A jack raises a crane's boom by pushing on a pin below it. Two equal lugs, one each side of the jack's ram, tie that pin to the boom. Design the lug.

Taken from the pin's axis:
- The boom's underside is flat, 22.5 mm above. The flat is 48 mm wide and the boom is S355 tube.
- The ram's end is 28 mm wide, and the lugs' inner faces stand 30 mm apart. The pin's clip lies 23.7 mm from the ram's middle.
- The pin is 12 mm. Weld distortion and paint must not stop it going in by hand.
- With the jack closed, its gland nut comes within 26 mm of the axis.
- Each lug takes up to 11.3 kN, pushing toward the boom. The push leans toward the boom's tip, from 38° off square with the boom level to 84° at full rise.
- Outdoors; 4,000 a year.

The push turns until it runs almost along the boom, so the lug has to work as a short cantilever as well as a strut. It therefore widens from 24 mm at the tip to a 70 mm foot. If all 11.3 kN ran along the boom, the foot would see 11,300 x 22.5 = 254 N m over 4,900 mm³, or 52 MPa.

The plate is 6 mm S355, which welds to the boom and bears the pin at 11,300 / (12 x 6) = 157 MPa. It ends 21 mm from the ram's middle, so the clip still has room and about 3 mm of the boom's flat is left outside for the weld.

The tip reaches 15.5 mm below the axis. Its corners, rounded to 3 mm, stay within 20 mm of the axis and clear the gland nut. The hole is 13 mm, which gives 1 mm for paint and distortion.

It is a flat laser-cut part that needs only deburring, and is powder-coated with the boom.

CAD program (FreeCAD, mm):

```python
"""Ram lug."""

import FreeCAD as App
import Part
from FreeCAD import Vector

LUG_T = 6  # plate thickness
PIN_HOLE = 13
BOOM_A = 60
RAM_Y = -52.5
LUG_FOOT = 70
LUG_TIP = 24
LUG_H = 38

foot = -RAM_Y - BOOM_A / 2
outline = Part.makePolygon([
    Vector(-LUG_FOOT / 2, foot, 0),
    Vector(-LUG_TIP / 2, foot - LUG_H, 0),
    Vector(LUG_TIP / 2, foot - LUG_H, 0),
    Vector(LUG_FOOT / 2, foot, 0),
    Vector(-LUG_FOOT / 2, foot, 0),
])
lug = Part.Face(outline).extrude(Vector(0, 0, LUG_T))

tip_edges = [
    e for e in lug.Edges
    if all(abs(v.Y - (foot - LUG_H)) < 1e-6 for v in e.Vertexes)
    and abs(e.Vertexes[0].Z - e.Vertexes[-1].Z) > 1e-6
]
lug = lug.makeFillet(3, tip_edges)
lug = lug.cut(Part.makeCylinder(PIN_HOLE / 2, LUG_T + 2, Vector(0, 0, -1)))

result = lug
Part.show(result)
```
